- Seals a small receptacle to an aluminium motor body, round the opening for its wires.
- Opening in the body: 10.3 x 6.9 mm with corners of R1, in a flat machined face.
- Groove in the receptacle's underside: 1.4 wide and 0.95 deep; its middle line is a rectangle of 11.5 x 8.0 with corners of R2, centred on the opening.
- Two M2 screws, 8.2 mm either side of the centre, pull the receptacle down until it touches the body.
- Must keep out water at IP67, with the body at about 100 °C for long periods.
- One a motor, 100,000 a year.

Long spells at 100 °C harden nitrile rubber, so this is FKM, pressed in a shut mould. A moulded ring fits the rectangle better than a stretched O-ring, which would pull in at the corners.

It follows the groove's middle line, 0.9 mm wide and 1.3 high. Clamped to 0.95 it is squeezed by 27%. Rubber needs somewhere to go: the section is 1.09 mm² after its 0.3 mm edge radii, and the groove holds 1.33, so it is 82% full and the receptacle can still touch down.

The free ring is 10.6 x 7.1 mm inside, just outside the opening's straight edges. At the corners the two outlines meet, but the ring's rounded edges keep its contact on flat metal there too. The mould parts at half height, which keeps the flash off both sealing faces.

The model, in CadQuery:

```python
"""Encoder gasket."""

import cadquery as cq

ENCODER_GASKET = (10.6, 7.1, 2)
GASKET_W = 0.9
GASKET_H = 1.3


def rounded_block(length, width, radius, height):
    return (
        cq.Workplane("XY")
        .rect(length, width)
        .extrude(height)
        .edges("|Z")
        .fillet(radius)
    )


def gasket_line(size, width, height):
    outer = rounded_block(size[0] + GASKET_W + width, size[1] + GASKET_W + width, size[2] + width / 2, height)
    inner = rounded_block(size[0] + GASKET_W - width, size[1] + GASKET_W - width, size[2] - width / 2, height)
    return outer.cut(inner)


size = ENCODER_GASKET

gasket = gasket_line(size, GASKET_W, GASKET_H).faces("<Z or >Z").edges().fillet(GASKET_W / 3)

result = gasket
```
